A robot's tail rolls on a loose plastic ball, and this piece holds the ball to the floor plate. Take the ball's centre as datum, z up.

The ball is 25.4 mm in diameter and touches the ground at z −12.7. The plate lies from z 11.3 to 17.3. It has a 30.4 mm hole and, from above, a recess 35.4 mm wide and 2 mm deep. A flat cover with a 30.4 mm hole closes the recess afterwards.

The ball must roll every way without oil under 1.8 N, stay in when the robot is lifted, and go in and come out by hand for cleaning, with about 25 N. Keep everything at least 8 mm above the ground. The space over the plate is open. One is needed a year, for dry indoor use.

Running dry and springing open both point to polypropylene, and a round piece made once is turned from bar.

The seat is a sphere of 12.8 mm radius, 0.1 mm clear of the ball. It closes to 25.15 mm at 2.4 mm below the equator. The ball stretches that mouth by 0.25 mm, or 1%, as it snaps through. The lip thins to 0.7 mm at the equator so that a thumb can do it. The force is an estimate, to be tested. A small cone leads the ball in, and the lip ends 9.8 mm above the ground.

A 16 mm throat leaves a ring of seat to bear the load and lets a finger push the ball out from above. The 30 mm body passes the plate with 0.2 mm a side. Its 35 x 2 mm collar fills the recess flush for the cover. A hollow neck, 25 mm outside and 22 inside, rises 11 mm above the plate.

CAD program (build123d, mm):

```python
"""Ball socket. The origin is the ball's centre; the lip closes below its equator."""

from math import sqrt
from build123d import *

LOW = (Align.CENTER, Align.CENTER, Align.MIN)
SHAFT_OFFSET = 8
TYRE_D = 38
PLY = 6
AXLE_Z = TYRE_D / 2
MOTOR_Z = AXLE_Z + SHAFT_OFFSET
BASE_Z = MOTOR_Z - PLY / 2
BASE_TOP = BASE_Z + PLY
BALL_D = 25.4
BALL_PLAY = 0.1
SOCKET_D, SHOULDER_Z, NECK_D, NECK_BORE, NECK_Z, SOCKET_EDGE = 30, 36, 25, 22, 41, 0.5
LIP_DROP, LIP_D, LIP_TOP, LIP_ROOT = 2.4, 27, 2, 6  # a thin lip, 0.25 narrower than the ball, that a thumb springs open with about 25 N
THROAT_D = 16
NECK_DEPTH = 15
COLLAR_D = 35
COLLAR_T = 2


def turned(outline):
    """A half section of (radius, z) points, to revolve about z."""
    with BuildSketch(Plane.XZ) as section:
        with BuildLine():
            Polyline(*outline, close=True)
        make_face()
    return section.sketch


SEAT_R = BALL_D / 2 + BALL_PLAY
MOUTH_R = sqrt(SEAT_R**2 - LIP_DROP**2)
SOCKET_COLLAR, SOCKET_SHOULDER, SOCKET_TOP = (z - BALL_D / 2 for z in (BASE_TOP, SHOULDER_Z, NECK_Z))
SOCKET_END = -LIP_DROP - SOCKET_EDGE
SHOULDER_BEVEL = 1.5

with BuildPart() as socket:
    revolve(turned([
        (0, SOCKET_END), (LIP_D / 2, SOCKET_END), (LIP_D / 2, LIP_TOP), (SOCKET_D / 2, LIP_ROOT),
        (SOCKET_D / 2, SOCKET_COLLAR - COLLAR_T), (COLLAR_D / 2, SOCKET_COLLAR - COLLAR_T), (COLLAR_D / 2, SOCKET_COLLAR), (SOCKET_D / 2, SOCKET_COLLAR),
        (SOCKET_D / 2, SOCKET_SHOULDER - SHOULDER_BEVEL), (SOCKET_D / 2 - SHOULDER_BEVEL, SOCKET_SHOULDER), (NECK_D / 2, SOCKET_SHOULDER),
        (NECK_D / 2, SOCKET_TOP - SOCKET_EDGE), (NECK_D / 2 - SOCKET_EDGE, SOCKET_TOP), (0, SOCKET_TOP)]), Axis.Z)
    Sphere(SEAT_R, mode=Mode.SUBTRACT)
    with Locations((0, 0, SOCKET_END)):
        Cone(MOUTH_R + SOCKET_EDGE / 2, MOUTH_R, SOCKET_EDGE, align=LOW, mode=Mode.SUBTRACT)  # leads the ball in
    with Locations((0, 0, SOCKET_TOP)):
        CounterBoreHole(THROAT_D / 2, NECK_BORE / 2, NECK_DEPTH)

result = socket.part
```
